- Closes the lower end of a tower's corner post and fastens it to a cabinet.
- The post is a rectangular steel tube, 80 x 40 mm with 4 mm walls. Datum: its centre line.
- Below lies a 6 mm steel plate with two 13.5 mm holes, 20 mm each side of the datum along the post's long side. M12 x 20 cap screws come up through them.
- Once the part is on the post, nothing inside the tube can be reached.
- The post must come off again for transport.
- Load per post: about 1 kN down, and 45 N m of rocking across its short side.
- Wet surroundings, 120 pieces a year.

Since no nut can be held inside the tube, the foot carries the threads. It is 12 mm thick, one diameter of M12, and the 20 mm screws pass the 6 mm plate and all of the thread.

Rocking across the 40 mm side is the hard case, because the screws lie on the centre line, only 20 mm from the edge. 45 N m there pulls 2.25 kN, or 1.1 kN a screw. The foot bridges 36 mm between the middles of the tube's walls, so it bends with 20 N m. Between and beside the two holes 56 mm of width remain, a modulus of 1,344 mm³, which gives 15 MPa.

The outline is the tube's own, 40 x 80 mm with 5 mm corners, so it is welded on flush all round. It is laser-cut from 304, then drilled and tapped.

The model, in build123d:

```python
"""Post foot."""

from build123d import *

TUBE = 40  # the post's short side
POST_W = 80
POST_WALL = 4
POST_FOOT_T = 12
SPLICE_PITCH = 40
SIDES = (-1, 1)  # a screw each side of the post's centre line


def circles(d, points, mode=Mode.SUBTRACT):
    """Round holes in the sketch being built."""
    with Locations(*points):
        Circle(d / 2, mode=mode)


w = TUBE
h = POST_W
t = POST_FOOT_T
radius = POST_WALL + 1
d = 12
points = [(0, s * SPLICE_PITCH / 2) for s in SIDES]

with BuildPart() as part:
    with BuildSketch():
        RectangleRounded(w, h, radius) if radius else Rectangle(w, h)
        if d:
            circles(d, points)
    extrude(amount=t)

result = part.part
```
